Waste liquid enters a vacuum bottle through this fitting, which joins a thin suction hose to the bottle's cap. Heights count from the cap's top face.

- The cap's port has an M12 × 1.5 thread that ends 15.5 mm below the face. Round it lies a recess, 15.8 mm across, with an O-ring that this part must cover and press down.
- The hose is soft silicone, 3.5 mm inside and 6 mm outside. It is pushed on and pulled off by hand.
- The hose bends sideways beneath a filter. Its bend begins 33.5 mm above the face, and nothing stiff may reach into it.
- The passage must be at least 2 mm wide throughout.
- It works at up to 0.85 bar of vacuum and must not leak.
- The liquid may be infectious. Rinsing is with water, ethanol or bleach, followed by steam at 121 °C for 20 minutes.
- 2,000 are made a year.

The sample runs through this part, so it is polypropylene, which takes bleach, ethanol and steam. It is injection moulded with its thread.

The shank is 14 mm long. The port's thread goes 1.5 mm deeper, so the nozzle always stops on the cap's face and squeezes the O-ring fully. A hexagon of 17 mm across flats does two jobs: it takes a spanner, and even at its flats it covers the 15.8 mm recess by 0.6 mm.

The stem ends at 31 mm, 2.5 mm short of the hose's bend. One barb of 4.5 mm diameter stretches the 3.5 mm hose by 29%. Below it the stem widens from 3.8 to 4.6 mm, so the hose also wedges tight as it is pushed home.

The bore narrows to 2.1 mm at the tip, just above the 2 mm asked for, and leaves 0.7 mm of wall there. In the shank it opens to 7.4 mm, which avoids a thick lump of plastic inside the thread.

The part in CadQuery (millimetres):

```python
"""Liquid nozzle."""

import math

import cadquery as cq

PORT_D = 12
PORT_L = 14


def turned(*profile):
    """A solid of revolution through corners (r, z)."""
    return cq.Workplane("XZ").polyline(profile).close().revolve(360, (0, 0, 0), (0, 1, 0))


nozzle = (
    cq.Workplane("XY")
    .polygon(6, 17 / math.cos(math.pi / 6))
    .extrude(9)
    .intersect(turned((0, 0), (9.4, 0), (9.4, 7.8), (0, 9)))
    .union(turned((0, -PORT_L), (PORT_D / 2, -PORT_L), (PORT_D / 2, 8), (3.6, 8), (3, 14), (2.9, 20), (2.3, 23), (1.9, 27.5), (2.25, 27.5), (1.75, 31), (0, 31)))
    .cut(turned((0, -PORT_L), (3.7, -PORT_L), (3.5, 6), (1.3, 7), (1.05, 31), (0, 31)))
)

result = nozzle
```
